A 2 kg battery rides crosswise on top of a drone and has to stay put at twice its weight and in steep banks. Design what it sits in. Datum: hub centre, on the top plate.

The pack is 170 x 70 x 64, long side along x, and rests on two rubber strips 1.5 thick; a key reaches through holes in them. A hook-and-loop strap, 20 x 1.5, goes round the pack's length. Four M2.5 x 10 button screws enter standoffs under the plate at (±58, ±26), with washers 6 across.

Your part also shuts a hatch of 92 x 76 in the plate, on a foam frame 100 x 84 and 3 thick that wants squeezing to 2. The hub ends at x ±70; beyond that there is free air below. Other units stand forward of y = -55, and screw heads at (±63.5, ±40) rise 1.9 from the plate. It works outdoors and must not hold water. 150 a year.

Ribs, feet and strap bars in one piece, 150 a year: sintered PA12. The tray is 186 x 84 x 11, with floor and walls 2 thick. The floor is closed over the hatch, and four feet 2 mm high set the foam's squeeze.

Nylon creeps under a screw, so each foot has a 4.2 hole for a metal sleeve that takes the clamping. Washer and head, 1.9 together, lie in a 6.6 pocket through the floor, clear of the pack.

Eight ribs, 3 thick, leave the pack 1.5 a side, with a sloped lead-in at the top. At each end the strap goes down a slot, under a bar 10 wide and up again. The bars are centred at x ±80, outside the hub, where the strap has room below. They are thickened to 3 mm, and the slots drain the tray.

The part in FreeCAD (millimetres):

```python
"""Battery tray. Its closed floor covers the hatch. At each end the strap goes down a slot, under a bar and up again; the slots drain the tray.
z counts from the floor's underside, which lies 2 above the top plate; the feet reach down to the plate at z = -2."""

import FreeCAD as App
import Part
from FreeCAD import Vector

LIMITER_D = {2: 3.2, 2.5: 4}
PRINT_PLAY = 0.2
STANDOFFS = [(x, y) for x in (-58, 58) for y in (-26, 26)]
TRAY_L, TRAY_W, TRAY_H, TRAY_FLOOR, TRAY_WALL, TRAY_FOOT, TRAY_FOOT_D, TRAY_CORNER = 186, 84, 11, 2, 2, 2, 11, 3
TRAY_SINK_D, TRAY_BAR_W, TRAY_BAR_RISE, TRAY_SLOT = 6.6, 10, 1, 3
RIB_T, RIB_X, RIB_Y, RIB_LEAD_IN, PACK_PLAY = 3, 70, 22, (1.5, 2.5), 1.5
BATTERY_L = 170
BATTERY_W = 70
BAND_W = 20


def disc(d, z0, z1, at):
    """A round boss or hole from z0 to z1."""
    return Part.makeCylinder(d / 2, z1 - z0, Vector(at[0], at[1], z0))


def slab(w, l, z0, z1, corner=0, at=(0, 0)):
    """A block of w by l from z0 to z1, with upright corners rounded."""
    block = Part.makeBox(w, l, z1 - z0, Vector(at[0] - w / 2, at[1] - l / 2, z0))
    if corner:
        block = block.makeFillet(corner, [e for e in block.Edges if e.BoundBox.ZLength > (z1 - z0) / 2])
    return block


def pack_rib(middle, outward, pack, tray):
    """A rib from the tray's wall toward the pack, with a lead-in."""
    face, wall, (across, down) = pack / 2 + PACK_PLAY, (tray - TRAY_WALL) / 2, RIB_LEAD_IN
    thickness = outward.cross(Vector(0, 0, 1)) * RIB_T
    start = middle - thickness * 0.5
    points = [start + outward * x + Vector(0, 0, z) for x, z in ((face, TRAY_FLOOR), (wall, TRAY_FLOOR), (wall, TRAY_H), (face + across, TRAY_H), (face, TRAY_H - down))]
    return Part.Face(Part.makePolygon(points + points[:1])).extrude(thickness)


bar, slot = (BATTERY_L - TRAY_BAR_W) / 2, BAND_W + 1.5
tray = slab(TRAY_L, TRAY_W, 0, TRAY_H, TRAY_CORNER)
tray = tray.cut(slab(TRAY_L - 2 * TRAY_WALL, TRAY_W - 2 * TRAY_WALL, TRAY_FLOOR, TRAY_H, 1))

added, removed = [], []
for s in (-1, 1):
    added.append(slab(TRAY_BAR_W, slot + 2 * TRAY_BAR_W, -TRAY_BAR_RISE, 0, at=(s * bar, 0)))
    for t in (-1, 1):
        added.append(pack_rib(Vector(s * RIB_X, 0, 0), Vector(0, t, 0), BATTERY_W, TRAY_W))
        added.append(pack_rib(Vector(0, t * RIB_Y, 0), Vector(s, 0, 0), BATTERY_L, TRAY_L))
        removed.append(slab(TRAY_SLOT, slot, 0, TRAY_FLOOR, at=(s * bar + t * (TRAY_BAR_W + TRAY_SLOT) / 2, 0)))
for at in STANDOFFS:
    added.append(disc(TRAY_FOOT_D, -TRAY_FOOT, 0, at))
    removed.append(disc(LIMITER_D[2.5] + PRINT_PLAY, -TRAY_FOOT, TRAY_FLOOR, at))
    removed.append(disc(TRAY_SINK_D, 0, TRAY_FLOOR, at))  # the heads lie below the floor, clear of the pack

result = tray.multiFuse(added).cut(removed).removeSplitter()
Part.show(result)
```
